An idler wheel at the front of a rubber track needs a fixed axle. The wheel runs on two sealed 6204 bearings, bore 20 and 14 wide, whose outer faces lie 30 to each side of the wheel's middle. The wheel must not wander more than about half a millimetre along the axle.

The axle sits in a welded fork whose cheeks are 92 apart inside. Each cheek is 6 thick and has an 11 mm hole on the axis. Wheel, bearings and axle go into the fork as one unit, from the open front.

When the mower reverses at full pull, both runs of the track load the idler, with 4.9 kN in all. It works in mud and water. We make 400 a year.

The unit has to slide in between the cheeks, so the axle can't reach into them. It is 91.2 long, which leaves 0.8 of play, and has an M10 thread 24 deep in each end; bolts through the cheeks draw the play up.

Two circlip grooves, 19 in diameter and 1.3 wide, start 30.2 from the middle. They hold the bearings with 0.4 to 0.6 of float. The diameter is 19.99, so that the bearings slide on by hand.

Each bearing carries 2.45 kN, 23 inside the cheek: 56 N m. With the M10 thread taken out of the section, that is about 77 MPa, which C45 bears easily.

It is turned from bar to 19.974 and zinc-plated all over against the wet: a layer of 8 µm brings it up to 19.99. Masking the bearing seats alone wouldn't do, as the bearings have to pass over the plated ends. The ends have 1 mm chamfers to lead them into the fork.

The model, in CadQuery:

```python
"""Idler axle."""

import math
import cadquery as cq

PITCH = {3: 0.5, 4: 0.7, 5: 0.8, 6: 1, 8: 1.25, 10: 1.5, 12: 1.75, 16: 2}
SLIP = 0.02  # half of it comes off the axle's diameter, so that the bearings slide on
IDLER_SEAT = 30
AXLE_D, AXLE_END, AXLE_THREAD, AXLE_TAP = 20, 16, 10, 24
AXLE_PLAY, AXLE_LEAD, WHEEL_FLOAT = 0.8, 1, 0.4  # an axle goes into its beam or fork with play, which the bolts draw up; the wheel floats between two circlips
CLIP_GROOVE = 1.3  # groove width
AXLE_CIRCLIP = (19, 4, 2.6, 3.6)  # DIN 471, 20: groove, lugs, width and gap


def both_ends(points):
    return points + [(r, -z) for r, z in points[::-1]]


def tapped_end(thread, end, depth=AXLE_TAP):
    """(radius, z) points of a tapped hole in a shaft's upper end, from its mouth to the drill's point."""
    core = (thread - PITCH[thread]) / 2
    floor = end - depth - 4 * PITCH[thread]
    return [(thread / 2, end), (thread / 2, end - depth), (core, end - depth), (core, floor), (0, floor - core * math.tan(math.radians(20)))]


seat_at = IDLER_SEAT

r, groove, clip, end = (AXLE_D - SLIP / 2) / 2, AXLE_CIRCLIP[0] / 2, seat_at + WHEEL_FLOAT / 2, seat_at + AXLE_END - AXLE_PLAY / 2
half = [(r, clip), (groove, clip), (groove, clip + CLIP_GROOVE), (r, clip + CLIP_GROOVE), (r, end - AXLE_LEAD), (r - AXLE_LEAD, end), *tapped_end(AXLE_THREAD, end)]

result = cq.Workplane("XZ").polyline(both_ends(half)).close().revolve(360, (0, 0), (0, 1))
```
